This nose piece joins a soft, beating fish tail to the upright tube that carries it in a freshwater flow tank; 10 are needed a year. Measure from the tube's axis at the body's mid-height. The 6.35 ±0.13 mm tube comes from above and ends 28 mm below mid-height; a 3.98 mm cross pin, with an 8.8 mm shank and a 5.5 mm head, passes sideways through both at 15 mm below; an M2.5 screw with a 4.7 mm head seats on its far end and keeps it in. The tail's backbone, a sheet 0.4 mm thick and 59.4 mm high, starts 5.5 mm behind the axis and bends freely from 36.5 mm on, to 50 degrees each way. Rubber actuators on its faces, 23 mm high at the root, start 16.5 mm behind, with sealant 5 mm ahead of them. Two 2.2 mm air tubes leave the tube's flanks around 26 mm above mid-height. It bears a 15 N knock and 0.33 N m of yaw, within 65 x 85 x 12 mm.

The piece must be slim in the stream, yet hold a tube, a sheet and a pin. Curved flanks and a deep, narrow slot suit resin printing at ten a year. It is 56 mm long, 76 mm high and 10 mm thick.

The sheet is glued in a slot 0.6 mm wide, 60 mm high and 10 mm long. Behind that the jaws flare to a 3 mm gap, so the sheet curves without a kink. A 24 mm window clears the 23 mm actuators.

The socket is 6.6 mm, which takes the thickest tube with a film of epoxy, and drains through the underside. Flat seats 8.4 mm apart receive the pin's ends; the shank is longer, so it can't squeeze the 0.9 mm walls there. Under 0.33 N m the pin bears on them with about 12 MPa (44 N on 0.9 x 3.98 mm). The cross hole is printed at 3.9 mm and reamed. Slots of 14 x 4.6 mm let the air tubes out.

The part in FreeCAD (millimetres):

```python
"""Cuff. The streamlined nose: two pairs of jaws hold the foil, above and below a window for the actuators.

x runs aft from the nose's tip and z up from mid-height; the axis of the rod, the brief's upright tube, is at x = 10.5.
"""

import math
import FreeCAD as App
import Part
from FreeCAD import Vector

FOIL_THICK = 0.4
FOIL_HEIGHT = 59.4
FOIL_FRONT = 16
CUFF_LENGTH = 56
CUFF_HEIGHT, CUFF_CROWN = 76, 1.5
CUFF_EDGE = 0.6
CUFF_FLANK = [(0, 0), (2, 2.1), (5, 3.2), (10, 4.2), (18, 4.8), (30, 5), (42, 4.9), (50, 4.3), (CUFF_LENGTH, 3.3)]  # x, half thickness
JAW_ROOT = 26
JAW_GAP = 3  # at the tips: the jaws flare, so that the foil doesn't kink
JAW_HOLLOW, JAW_TIP = 0.2, 1.2
SLOT_WIDTH = FOIL_THICK + 0.2
SLOT_PLAY = 0.6
WINDOW_FRONT, WINDOW_HEIGHT, WINDOW_CORNER = 19, 24, 1
DRAIN_X, DRAIN_LENGTH, DRAIN_WIDTH = 9.5, 9, 2.5
PIN_Z, PIN_HOLE, PIN_PAD, PIN_GRIP = -15, 4, 6.4, 8.4  # the reamed hole for the cross pin, below the cuff's middle
PORT_X, PORT_Z, PORT_LENGTH, PORT_WIDTH = 9.7, 25, 14, 4.6  # where the tubes come out of the flanks
REAM_STOCK = 0.1  # the cuff's cross hole is drawn as printed, before it is reamed to size
LEAD_IN = 0.4
MID = CUFF_HEIGHT / 2
ROD_X = 10.5
ROD_FOOT = 10  # above the cuff's underside
SOCKET_BORE, SOCKET_SPARE = 6.6, 0.5  # the cuff's drilled socket, with room for any such tube and its bed of epoxy, and its depth past the rod's foot
DRILL_POINT = SOCKET_BORE / 2 / math.tan(math.radians(118 / 2))

X, Y, Z = Vector(1, 0, 0), Vector(0, 1, 0), Vector(0, 0, 1)
ACROSS = Y * (2 * CUFF_LENGTH)


def across(x, z):
    """A point beside the cuff, from where a profile is extruded through it."""
    return Vector(x, -CUFF_LENGTH, z)


flank = Part.BSplineCurve()
flank.interpolate([Vector(x, -y, 0) for x, y in CUFF_FLANK[:0:-1]] + [Vector(x, y, 0) for x, y in CUFF_FLANK])
edge = flank.toShape()
first, last = edge.ParameterRange

# Where the round of the aft corners touches the flank
low, high = flank.parameter(Vector(*CUFF_FLANK[-2], 0)), last
for _ in range(60):
    u = (low + high) / 2
    touch = edge.valueAt(u)
    centre = touch + edge.tangentAt(u).cross(Z) * JAW_TIP
    if centre.x < CUFF_LENGTH - JAW_TIP:
        low = u
    else:
        high = u
aft = centre + X * JAW_TIP
middle = centre + (touch + aft - centre * 2).normalize() * JAW_TIP
upper = [touch, middle, aft]
lower = [Vector(p.x, -p.y, 0) for p in reversed(upper)]
plan = Part.Wire([
    flank.toShape(first + last - u, u),
    Part.Arc(*upper).toShape(),
    Part.LineSegment(upper[-1], lower[0]).toShape(),
    Part.Arc(*lower).toShape(),
])
cuff = Part.Face(plan).extrude(Z * (2 * CUFF_HEIGHT)).translated(Z * -CUFF_HEIGHT)

shoulder = MID - CUFF_CROWN
crown = Part.Wire([
    Part.Arc(across(-1, shoulder), across(CUFF_LENGTH / 2, MID), across(CUFF_LENGTH + 1, shoulder)).toShape(),
    Part.LineSegment(across(CUFF_LENGTH + 1, shoulder), across(CUFF_LENGTH + 1, -shoulder)).toShape(),
    Part.Arc(across(CUFF_LENGTH + 1, -shoulder), across(CUFF_LENGTH / 2, -MID), across(-1, -shoulder)).toShape(),
    Part.LineSegment(across(-1, -shoulder), across(-1, shoulder)).toShape(),
])
cuff = cuff.common(Part.Face(crown).extrude(ACROSS))
cuff = cuff.makeFillet(CUFF_EDGE, [e for e in cuff.Edges if abs(e.CenterOfMass.z) > MID - 2 * CUFF_CROWN])

# The flared gap between the jaws
root = Vector(JAW_ROOT, SLOT_WIDTH / 2, 0)
lip = Vector(CUFF_LENGTH - JAW_TIP, JAW_GAP / 2, 0)
hollow = (lip - root).normalize().cross(Z) * JAW_HOLLOW
jaw = Part.Arc(root, (root + lip) * 0.5 + hollow, lip).toShape()
along = jaw.tangentAt(jaw.LastParameter)
inward = Z.cross(along)
tip = [
    lip + (along * math.sin(a) + inward * (1 - math.cos(a))) * JAW_TIP
    for a in (0, math.radians(30), math.radians(60))
]
corner = tip[2] + Vector(JAW_TIP, JAW_TIP, 0)
end = Vector(CUFF_LENGTH + JAW_TIP, 0, 0)
half = [
    jaw,
    Part.Arc(*tip).toShape(),
    Part.LineSegment(tip[2], corner).toShape(),
    Part.LineSegment(corner, end).toShape(),
]
other_half = [e.mirror(Vector(0, 0, 0), Y) for e in reversed(half)]
back = Part.LineSegment(Vector(JAW_ROOT, -SLOT_WIDTH / 2, 0), root).toShape()
gap = Part.Face(Part.Wire(half + other_half + [back]))
cuff = cuff.cut(gap.extrude(Z * (2 * CUFF_HEIGHT)).translated(Z * -CUFF_HEIGHT))

# Window and the slot that the foil is glued in
window = Part.makeBox(CUFF_LENGTH, 2 * CUFF_LENGTH, WINDOW_HEIGHT, across(WINDOW_FRONT, -WINDOW_HEIGHT / 2))
window = window.makeFillet(WINDOW_CORNER, [e for e in window.Edges if abs(e.CenterOfMass.y) < 1])
cuff = cuff.cut(window)
slot_height = FOIL_HEIGHT + SLOT_PLAY
cuff = cuff.cut(Part.makeBox(JAW_ROOT - FOIL_FRONT, SLOT_WIDTH, slot_height, Vector(FOIL_FRONT, -SLOT_WIDTH / 2, -slot_height / 2)))

# Flat seats for the heads of the cross pin and its screw
cuff = cuff.cut(Part.makeCylinder(PIN_PAD / 2, 2 * CUFF_LENGTH, across(ROD_X, PIN_Z), Y))
pad = Part.makeCylinder(PIN_PAD / 2, PIN_GRIP, Vector(ROD_X, -PIN_GRIP / 2, PIN_Z), Y)
cuff = cuff.fuse(pad).removeSplitter()

# Socket for the rod, which drains through the underside
top = Vector(ROD_X, 0, MID)
sink = SOCKET_BORE / 2 + LEAD_IN + CUFF_CROWN / 4
depth = CUFF_HEIGHT - ROD_FOOT + SOCKET_SPARE
cuff = cuff.cut(Part.makeCylinder(SOCKET_BORE / 2, depth, top, -Z))
cuff = cuff.cut(Part.makeCone(sink, 0, sink / math.tan(math.radians(60 / 2)), top, -Z))
cuff = cuff.cut(Part.makeCone(SOCKET_BORE / 2, 0, DRILL_POINT, Vector(ROD_X, 0, ROD_FOOT - SOCKET_SPARE - MID), -Z))
cuff = cuff.cut(Part.makeBox(DRAIN_LENGTH, DRAIN_WIDTH, ROD_FOOT, Vector(DRAIN_X - DRAIN_LENGTH / 2, -DRAIN_WIDTH / 2, -MID)))

# Cross hole, and the ports that the tubes leave by
cuff = cuff.cut(Part.makeCylinder((PIN_HOLE - REAM_STOCK) / 2, 2 * CUFF_LENGTH, across(ROD_X, PIN_Z), Y))
left, right = PORT_X - PORT_WIDTH / 2, PORT_X + PORT_WIDTH / 2
bottom_z = PORT_Z - (PORT_LENGTH - PORT_WIDTH) / 2
top_z = PORT_Z + (PORT_LENGTH - PORT_WIDTH) / 2
port = Part.Wire([
    Part.Arc(across(left, top_z), across(PORT_X, PORT_Z + PORT_LENGTH / 2), across(right, top_z)).toShape(),
    Part.LineSegment(across(right, top_z), across(right, bottom_z)).toShape(),
    Part.Arc(across(right, bottom_z), across(PORT_X, PORT_Z - PORT_LENGTH / 2), across(left, bottom_z)).toShape(),
    Part.LineSegment(across(left, bottom_z), across(left, top_z)).toShape(),
])
cuff = cuff.cut(Part.Face(port).extrude(ACROSS))

result = cuff.removeSplitter()
Part.show(result)
```
